- Joins two hydraulic cylinders to the crank that tilts a drilling machine's feed beam.
- Datum: the middle of the pin's length.
- Four crank plates, each 25 mm thick with a 70 mm bore, are centred at ±35.5 and ±134.5 mm.
- Two cylinder eyes, each 70 mm wide, are centred at ±85 mm. Their bronze bushes have a 70 mm bore and are greased.
- Each cylinder pulls with up to 314 kN.
- The eyes swing slowly, under load.
- A 6 mm washer, 88 mm across with a central hole for an M16 bolt, closes each end against the outer plates.
- Wet rock dust all round.
- It must come out sideways for service.
- 60 a year.

Each eye sits between two plates, so the pin is in double shear: 157 kN on 3,837 mm² is 41 MPa. Bending counts for more. The eye's load spreads over 70 mm between supports 99 mm apart, which gives 157 kN × 32 mm = 5.0 kN m and 150 MPa.

Strength alone would allow a plainer steel. The surface has to turn in bronze at 314 kN / (70 × 70) = 64 MPa, with grit about, so I take 42CrMo4, turned, hardened and ground.

One pin through all four plates keeps both eyes on one axis. It is 69.9 mm across, 0.1 under the bores, and slides out sideways. At 294 mm long it ends flush with the outer plates. Each end has a 1 mm chamfer and an M16 thread, 36 mm deep, for the bolt that holds the washer.

Only friction keeps a plain pin from turning with the eyes. If it turns, it wears the dry bores of the plates and can undo its end bolts. So this one has a hole in its side, 13 mm across and 10 mm deep, 134.5 mm from the middle. An M16 set screw with a 12 mm dog point, tapped through the edge of that outer plate, locks it and backs out for service.

Eyes and plates both bear on the pin with 2 × 314 = 628 kN, so the screw takes only what the eyes drag beyond the plates' grip. If their friction differs by 0.05, that is 628 kN × 0.05 × 35 mm = 1.1 kN m. The dog takes it 31 mm from the axis, as 35 kN or 310 MPa in shear, which a hardened set screw bears.

I ask the crank plates' designer for the M16 thread in one outer plate: in the middle of its thickness, through the 30 mm from its free edge to the bore, and square to the pin.

The part in CadQuery (millimetres):

```python
"""Crank pin."""

import cadquery as cq


def both(size, middle=0):
    return middle - size, middle + size


HEAVY = 25
PLAY = 0.1
EYE_GAP = 2
BIG_PIN_D = 70
BIG_EYE_W = 70
BIG_FORK = BIG_EYE_W / 2 + EYE_GAP + HEAVY / 2  # from an eye's middle to a lug's
TILT_Y = 85
CRANK_YS = [*both(BIG_FORK, -TILT_Y), *both(BIG_FORK, TILT_Y)]

d = BIG_PIN_D
length = 2 * CRANK_YS[-1] + HEAVY

# takes the dog point of the set screw in an outer plate
dog_hole = (
    cq.Workplane("YZ", origin=(d / 2, 0, CRANK_YS[-1]))
    .circle(13 / 2)
    .extrude(-(10 + PLAY / 2))
)

result = (
    cq.Workplane("XY")
    .cylinder(length, (d - PLAY) / 2)
    .faces("|Z")
    .edges()
    .chamfer(1)
    .faces(">Z")
    .workplane()
    .hole(16, 36)
    .faces("<Z")
    .workplane()
    .hole(16, 36)
    .cut(dog_hole)
)
```
